A clamp's arm sits on two square shaft ends and must come off without touching the shaft. Each end needs a part that closes the arm's open seat and grips the square, with no play at all.

Take the square's centre as datum. It is 8.98 mm across flats, ±0.012 mm on each flat, and 8.5 mm long between the shaft's shoulder and its end. Its corners are cut to 11.4 mm diameter, which leaves each flat 7.0 mm wide. The arm keeps 0.2 mm off the shoulder, and your part should do the same and not stand out over the shaft's end. The arm's half of the seat is 9.02 mm wide, with its floor 4.49 mm from the centre, and its joint face is 0.03 mm on its own side of the centre. That face starts 14 mm behind the centre and runs on along the arm, with 5.3 mm holes 9 mm to each side. Screw heads bear 17.5 mm from the centre. Each square passes up to 37.5 Nm. Weld spatter. 3,000 a year.

To grip without play, the cap has to touch the square before it touches the arm. Its joint face is also 0.03 mm back from the centre, so 0.06 mm remains when the seat meets the square. The two M5 × 25 screws squeeze that out and then pull the cap solid onto the arm.

If the torque went only through the seat floors, each would take 37.5 / 0.007 = 5.4 kN at the edge of the square's 7 mm flat. The cap is 9 mm deep, which leaves 4.5 mm under the seat; between screws 18 mm apart that bends at about 730 MPa. Even 7075 aluminium yields at about 500, so I mill it from pre-hardened 42CrMo4 bar, which in this thickness yields at 750 MPa or more. That leaves only about 3% in hand for the torque alone, and the seat's flanks, 0.02 mm clear of the square on each side, don't help until it has turned. With no hardening afterwards, the seat keeps its ±0.012 mm.

Tightening uses up more than that 3%. The cap's ends lie 10.5 mm outside the flat's edge, so closing the 0.06 mm bends the 4.5 mm under the seat at about 0.06 / 10.5 / 2 × 210,000 = 600 MPa before any torque. Where the tolerances of flats and seats add up, the gap is nearly 0.11 mm and the stress over 1,000 MPa. As drawn, the cap can therefore yield on the screws. It must be 12 mm deep instead of 9. With 7.5 mm under the seat, two screws that pull 6 kN each, 5.5 mm outside the flat's edge, bend it at no more than 6,000 × 5.5 / 78 = 420 MPa, and the torque adds about 70. The joint may then stay open by a few hundredths, but the screws' 12 kN holds the square without play.

The screws thread straight into the cap and hold over 7.5 mm. It is 8.3 mm wide, level with the shaft's end. The outer corners are bevelled, and the seat's mouth has a lead-in.

The part in CadQuery (millimetres):

```python
"""Arm cap. x runs along the arm, y along the shaft, z toward the screw heads.

The origin lies on the square's axis, at the middle of the cap's width: 0.1 nearer the shaft's end than the square's centre."""

from math import radians, tan
import cadquery as cq

M5 = (5, 0.8, 4.2)
LEAD_IN = 0.3  # chamfer on seats and on what enters them
SPAN = 53  # over the shaft's ends
MID = SPAN / 2  # from the shaft's middle to either end
SQUARE = 8.98
SQUARE_L = 8.5
SHOULDER_Z = MID - SQUARE_L
HUB_HALF = 14
LEG_Z = SHOULDER_Z + 0.2  # legs and caps clear the shaft's shoulders
CAP_W = MID - LEG_Z
CLAMP_PITCH, SEAT_W = 18, 9.02
CLAMP_GAP = 0.06  # the screws draw each cap onto its square, then solid onto the arm
CAP_T, CAP_BEVEL, CAP_SLOPE = 9, 3.2, 60


def square_seat():
    """Across the shaft, with a lead-in on both sides of the joint between arm and cap."""
    flank, mouth = SEAT_W / 2, CLAMP_GAP / 2 + LEAD_IN
    side = [(flank, -SQUARE / 2), (flank, -mouth), (flank + mouth, 0), (flank, mouth), (flank, SQUARE / 2)]
    return (
        cq.Workplane("XZ")
        .polyline(side + [(-x, z) for x, z in reversed(side)])
        .close()
        .extrude(CAP_W, both=True)
    )


half = [(HUB_HALF, -CLAMP_GAP / 2), (HUB_HALF, CAP_BEVEL * tan(radians(CAP_SLOPE)) - CAP_T), (HUB_HALF - CAP_BEVEL, -CAP_T)]
holes = cq.Workplane("XY").rarray(CLAMP_PITCH, 1, 2, 1).circle(M5[0] / 2).extrude(2 * CAP_T, both=True)
cap = (
    cq.Workplane("XZ")
    .polyline(half + [(-x, z) for x, z in reversed(half)])
    .close()
    .extrude(CAP_W / 2, both=True)
    .cut(square_seat())
    .cut(holes)
)

result = cap
```
